Water for a vertical thruster passes through the top of a flooded underwater hull. This part leads it from the deck plate to the outer skin. The datum is the top of the plate, on the thruster's axis.

- The plate has a 77.6 mm opening; the flow should go on at that size.
- Four M3 screws come through the part and the plate into the thruster's duct below, on a 50 mm radius at 45, 135, 225 and 315 degrees.
- The skin has an 85 mm hole on the same axis. Its surface lies 40 mm up at the axis, 33 mm at 40 mm forward, 47 mm at 40 mm aft, and 34 mm at 42 mm to either side.
- No sharp skin edge may be left exposed at the hole.
- Fresh and sea water, with knocks from handling. 30 a year.

The upper end has to follow a surface that slopes fore and aft and curves sideways. Cutting a tube to that shape needs a fixture; sintering it in PA12 costs no extra work, and no tool is justified for 30 pieces.

The bore is 77.6 mm, level with the plate's opening, so there is no step in the flow. The outside is 84 mm. This leaves a 3.2 mm wall and 0.5 mm of clearance in the skin's hole, so the skin lifts off without touching the liner's fixings.

I trim the top to the skin's own surface raised by 1 mm. The rim then stands just proud and shields the cut edge.

Four ears, 4 mm thick with 3.4 mm holes, take the screws. They stand outside the tube, so no screw head lies in the water's way.

The part in CadQuery (millimetres):

```python
"""Bow liner."""

import math
import cadquery as cq

CLEAR = 3.4  # M3 clearance hole, ISO 273
STERN = 400
SEAM = 150
STATIONS = [  # x, half width, height over the seam, fullness
    (-406, 37, 37, 2), (-375, 46, 41, 2), (-345, 60, 45, 2), (-305, 87, 52, 2.1), (-265, 118, 59, 2.4),
    (-225, 132, 63, 2.6), (-150, 134, 66, 2.7), (0, 133, 67, 2.8), (130, 133, 66, 2.8), (245, 137, 61, 2.8)]
LEAN = 3  # draft of the upper shell
TUNNEL_X = -305
RIM_PROUD = 1
PLATE = 12
FIN_TOP = SEAM + PLATE
PROP_D = 76
THROAT = PROP_D + 1.6
ARMS = (0, 90, 180, 270)
LEAD_ANGLE = 45
DUCT_D = 84
DUCT_EAR_R = 50
LINER_EAR_T = 4


def hull_section(x, half, high, power):
    """Half a superellipse across X that leans in from the seam."""
    lean = min(math.tan(math.radians(LEAN)) * high, 0.4 * half)
    turns = [k * math.pi / 400 for k in range(401)]
    rise = [math.sin(t) ** (2 / power) if 0 < k < 400 else 0 for k, t in enumerate(turns)]
    fine = [cq.Vector(x, (half - lean * r) * math.copysign(abs(math.cos(t)) ** (2 / power), math.cos(t)), SEAM + high * r)
            for t, r in zip(turns, rise)]
    run = [0]
    for a, b in zip(fine, fine[1:]):
        run.append(run[-1] + (b - a).Length)
    points = [fine[0]]
    for k in range(1, 12):
        s = run[-1] * k / 12
        i = sum(r <= s for r in run) - 1
        points.append(fine[i] + (fine[i + 1] - fine[i]) * ((s - run[i]) / (run[i + 1] - run[i])))
    points.append(fine[-1])
    ways = [cq.Vector(0, -lean, way * high).normalized() * (run[-1] / 12) for way in (1, -1)]
    arch = cq.Edge.makeSpline(points, tangents=ways, parameters=list(range(13)), scale=False)
    return cq.Wire.assembleEdges([arch, cq.Edge.makeLine(fine[-1], fine[0])])


def even(rows, count=46):
    """Rows at even steps, on curves that pass through the given ones and never overshoot them."""
    steps = [math.hypot(b[0] - a[0], max(abs(b[1] - a[1]), abs(b[2] - a[2]))) for a, b in zip(rows, rows[1:])]
    rates = [[(v - u) / h for u, v in zip(a, b)] for a, b, h in zip(rows, rows[1:], steps)]
    slopes = [rates[0], *([2 * p * q / (p + q) if p * q > 0 else 0 for p, q in zip(a, b)] for a, b in zip(rates, rates[1:])), rates[-1]]
    out = []
    for i in range(count):
        s, k = i * sum(steps) / (count - 1), 0
        while k < len(steps) - 1 and s > steps[k]:
            s, k = s - steps[k], k + 1
        t, h = s / steps[k], steps[k]
        out.append([(1 + 2 * t) * (1 - t) ** 2 * a + t * (1 - t) ** 2 * h * p + t * t * (3 - 2 * t) * b + t * t * (t - 1) * h * q
                    for a, b, p, q in zip(rows[k], rows[k + 1], slopes[k], slopes[k + 1])])
    return out


def hull_rows():
    """Rows (x, half width, height, fullness) of the upper half."""
    waist, half, high, power = STATIONS[-1]
    stern = [(waist + (STERN - waist) * math.sin(t), half * math.cos(t), high * math.cos(t), power)
             for t in map(math.radians, range(7, 85, 7))]
    return even(STATIONS + stern)


def hull():
    return cq.Workplane(obj=cq.Solid.makeLoft([hull_section(*row) for row in hull_rows()]))


def ear_spots(radius):
    return cq.Workplane("XY").polarArray(radius, LEAD_ANGLE, 360, len(ARMS))


ear_start = THROAT / 2 + 1
lugs = ear_spots((ear_start + DUCT_EAR_R) / 2).rect(DUCT_EAR_R - ear_start, 10).extrude(LINER_EAR_T)
bosses = ear_spots(DUCT_EAR_R).circle(10 / 2).extrude(LINER_EAR_T)
holes = ear_spots(DUCT_EAR_R).circle(CLEAR / 2).extrude(LINER_EAR_T)

tunnel = (
    cq.Workplane("XY")
    .circle(DUCT_D / 2)
    .circle(THROAT / 2)
    .extrude(70)
    .intersect(hull().translate((-TUNNEL_X, 0, RIM_PROUD - FIN_TOP)))
    .union(lugs)
    .union(bosses)
    .cut(holes)
)

result = tunnel
```
